We need the contact that grips a voltage jumper in a 63 VA control transformer. Each jumper has two flat blades, 1.0 mm thick and 2.8 mm wide, and each blade plugs into one contact.

Take heights from the front face of the 1.6 mm circuit board that carries the contact. The blade comes in square to the board and stops at 8.4 mm. Two solder holes of 1.2 mm lie 1.3 mm either side of the blade's mid-plane, and the board ends 3.1 mm from that plane. The cover's inside is at 14.6 mm. From 12.1 mm up, its ribs flank the contact, 2.3 mm from the mid-plane at first and 1.95 mm at the top.

A contact carries 1.3 A, half of the 2.63 A output, in warm air. Fitters move jumpers by hand, and friction alone must hold them while the door is open. We use 160,000 contacts a year.

The contact has to be spring, conductor and solder part in one. I blank it as a flat fork from 0.6 mm phosphor bronze, which keeps its spring force better than brass in warm air, and tin it for soldering. Nothing needs bending.

- **Grip:** the noses stand 0.6 mm apart, so a 1.0 mm blade spreads each tine by 0.2 mm. I estimate 7.6 N per tine, to be tested. Just above the root's radius that gives 7.6 × 10.15 / (0.6 × 1.71² / 6) = 264 MPa.
- **Taper:** each tine narrows from 1.71 mm there to 0.94 mm behind the nose, which keeps the bending stress almost even over its lower half.
- **Entry:** the mouth flares to 1.8 mm and guides the blade in. The tips are 3.2 mm across, so the cover's ribs catch a tine that is forced too wide.
- **Pins:** two pins of 0.8 × 0.6 mm measure 1.0 mm across corners. With the usual tolerance of ±0.1 mm a 1.2 mm hole may be 1.1 mm, which they still clear by 0.1 mm. Pins 1.0 mm wide would measure 1.17 mm and jam there. A jig has to hold the forks upright for soldering, as the pins fit loosely. Being two, they stop the fork turning. They reach 1.2 mm past the board for the solder.

The part in build123d (millimetres):

```python
"""Contact. Fork whose tines each stand 0.2 inside the jumper's blade."""

from build123d import *

CONTACT_T = 0.6
CONTACT_PIN = 1.3


def both_sides(half):
    """A whole outline from its right half; a corner is (x, y) or (x, y, radius)."""
    return half + [(-x, *rest) for x, *rest in reversed(half)]


CONTACT = both_sides([(CONTACT_PIN - 0.4, 0), (CONTACT_PIN - 0.4, -2.8, 0.3), (CONTACT_PIN + 0.4, -2.8, 0.3), (CONTACT_PIN + 0.4, 0),
                      (2.7, 0), (2.7, 1.6), (1.6, 14.2, 0.3), (0.9, 14.2), (0.3, 13), (0.3, 12.5), (0.9, 11.4), (0.9, 2, 0.6)])


def outline(corners):
    """A face through corners, rounded where they have a radius."""
    with BuildSketch() as sketch:
        Polygon(*[c[:2] for c in corners], align=None)
        for x, y, *radius in corners:
            if radius:
                fillet(sketch.vertices().sort_by_distance((x, y, 0))[0], radius[0])
    return sketch.sketch


with BuildPart() as contact:
    with BuildSketch():
        add(outline(CONTACT))
    extrude(amount=CONTACT_T / 2, both=True)

result = contact.part
```
